A mowing deck hangs from two of these beams, one along each side of the machine, 600 a year. Take y astern and heights from the beam's own axis: crank bushes of 20 mm outside diameter and 34 mm length cross it at y -158 and 148, with cranks and links turning 17.3 mm to each side of its mid-plane; at the front it meets a post whose rear face crosses the axis at y -228 and leans forward 20 degrees toward the top; a 30 mm post stands under it at y 392, and a box bracket turns down behind it at y 436. A tie bar above comes down to 43 mm over the axis, an actuator lug at y 276, 88 mm up, pushes astern with 1,500 N, half the deck adds 280 N, and M6 screws that carry no load enter at y -134 (7 mm below the axis), -31, 5 and 229.

Bending in the vertical plane rules, and the cranks limit the width, so I take 50 x 25 x 2.5 mm tube in S235, standing on edge. The actuator gives 1,500 N x 88 mm = 132 N m and the deck about 280 N x 620 / 4 = 43 N m. With the bush holes taken out, the modulus is 3,900 mm³, so the stress is about 45 MPa.

At 25 mm wide, the tube leaves 4.5 mm of each 34 mm bush standing out on either side, enough for a flange on one. Both bush seats are reamed through both walls at 20 mm, so the two walls line up and the bush can be pressed in.

The tube is sawn, with the front end mitred at 20 degrees to lie on the post for welding, and ends at y 430, clear of the bracket. The M6 holes are tapped through both walls, so one piece serves left and right.

The part in CadQuery (millimetres):

```python
"""Side beam. Along y; both walls are tapped, so that one piece serves left and right."""

from math import cos, radians, sin, tan
import cadquery as cq

BEAM_Z = 388
BEAM_W = 25
BEAM_H = 50
WALL = 2.5
BEAM_END = 430
SQUARE, TUBE_CORNER, LEAN = 30, 4, 20
POST_TOP = (-252, 410)
SPARE_HOLES = [(-134, -7), (-31, 0), (5, 0), (229, 0)]  # M6 holes (y, z from the beam's axis), blanked by screws that carry no load
PIVOTS = (-158, 148)
BUSH_D = 20


def rounded_bar(w, h, corner, length):
    return (
        cq.Workplane("XZ", origin=(0, BEAM_END, 0))
        .rect(w, h)
        .extrude(length)
        .edges("|Y")
        .fillet(corner)
    )


def tube(w, h, length, wall=WALL):
    bore = rounded_bar(w - 2 * wall, h - 2 * wall, TUBE_CORNER - wall, length)
    return rounded_bar(w, h, TUBE_CORNER, length).cut(bore)


BEAM_FRONT = POST_TOP[0] + (POST_TOP[1] - BEAM_Z) * tan(radians(LEAN)) + SQUARE / 2 / cos(radians(LEAN))

# the front end is cut to the lean of the post
front_plane = cq.Plane(
    origin=(0, BEAM_FRONT, 0),
    xDir=(1, 0, 0),
    normal=(0, cos(radians(LEAN)), sin(radians(LEAN))),
)
front_waste = cq.Workplane(front_plane).rect(2 * BEAM_W, 4 * BEAM_H).extrude(-2 * BEAM_H)

bush_holes = (
    cq.Workplane("YZ")
    .pushPoints([(y, 0) for y in PIVOTS])
    .circle(BUSH_D / 2)
    .extrude(BEAM_W, both=True)
)
spare_holes = (
    cq.Workplane("YZ")
    .pushPoints(SPARE_HOLES)
    .circle(6 / 2)
    .extrude(BEAM_W, both=True)
)

result = (
    tube(BEAM_W, BEAM_H, BEAM_END - BEAM_FRONT + BEAM_H)
    .cut(front_waste)
    .cut(bush_holes)
    .cut(spare_holes)
)
```
